- Carries one hub-motor wheel of an indoor delivery robot and slides with it on two upright rods.
- All positions are from the axle's centre line. The axle is 20 mm round and 18 mm across two level flats over its last 30.5 mm. It is hollow: the motor's leads leave at its end through a 12.5 mm bore.
- Two ball bushes, 21 mm outside and 57 mm long, stand upright 40 mm ahead of and 40 mm behind the axle. Their mid-height is 3 mm above it.
- A clamp bar 46 × 30 × 12 mm lies on the upper flat. Its four 6.6 mm holes are 17 mm apart along the axle and 33 mm across it.
- The tyre's middle is 59 mm outboard of the bushes. It brings up to 400 N upward; the motor brings 18 N m about the axle.
- Room: 32 mm along the axle from its end, where the brake housing begins; 31 mm below the axle.
- 6,000 needed a year.

The axle must stand square to both bushes, or the wheel runs with toe or camber. So this is one block of 6061-T6, 30 × 110 × 60 mm, sawn from flat bar, with the axle groove and both bush seats milled in one set-up.

The 21 mm bores go right through. At 60 mm the block covers each 57 mm bush, which is bonded in, and leaves 4.5 mm of wall outside it.

The groove is 20.05 mm wide, so its flanks aim the round sides of the axle. It is 17.8 mm deep under an 18 mm axle, so the clamp bar touches the flat before it touches the block, and its screws squeeze the axle. That grip on the flats takes the 18 N m. The screws' torque is still to be set on a real axle, which has only 2.75 mm of wall between flat and bore. Above the groove, a 48 mm wide notch lets the bar in between the bushes.

Four M6 threads, 15 mm deep, sit between groove and bores. Under the groove 18 mm of solid metal ties the two halves together.

The model, in build123d:

```python
"""Wheel carrier. The origin is the block's middle, 3 mm above the axle's centre line; x runs along the axle, y to the rear and z up."""

from build123d import *

def pair(x, *rest):
    """A place and its mirror across x = 0."""
    return [(x, *rest), (-x, *rest)]


def four(x, y):
    return pair(x, -y) + pair(x, y)


SIDES = (1, -1)  # behind the axle, ahead of it
WHEEL_D = 165
AXLE_D = 20
AXLE_FLATS = 18
AXLE_Z = WHEEL_D / 2
CARRIER = (30, 110, 60)
CARRIER_Z = AXLE_Z + 3
CARRIER_NOTCH = 48
GUIDE_BUSH = (21, 57)
CLAMP_SCREWS = four(8.5, 16.5)
CLAMP_THREAD = 15
CLAMP_GROOVE = (AXLE_D + 0.05, AXLE_FLATS - 0.2)  # its flanks aim the axle; it is shallower than the axle, so that the screws squeeze the flats
ROD_Y = 40


def drill(d, places):
    """Through holes in the part that is being built."""
    with Locations(*places):
        Hole(d / 2)


STANDING = (Align.CENTER, Align.CENTER, Align.MIN)
EDGE = 0.5

floor = AXLE_Z - AXLE_FLATS / 2 - CARRIER_Z
with BuildPart() as carrier:
    Box(*CARRIER)
    drill(GUIDE_BUSH[0], [(0, s * ROD_Y) for s in SIDES])
    chamfer(carrier.edges().filter_by(GeomType.CIRCLE).group_by(Axis.Z)[-1], EDGE)
    with Locations((0, 0, floor)):
        Box(CARRIER[0], CLAMP_GROOVE[0], CARRIER[2], align=STANDING, mode=Mode.SUBTRACT)
    with Locations((0, 0, floor + CLAMP_GROOVE[1])):
        Box(CARRIER[0], CARRIER_NOTCH, CARRIER[2], align=STANDING, mode=Mode.SUBTRACT)
        with Locations(*CLAMP_SCREWS):
            Hole(3, CLAMP_THREAD)
            Hole(2.5, CLAMP_THREAD + 3)

result = carrier.part
```
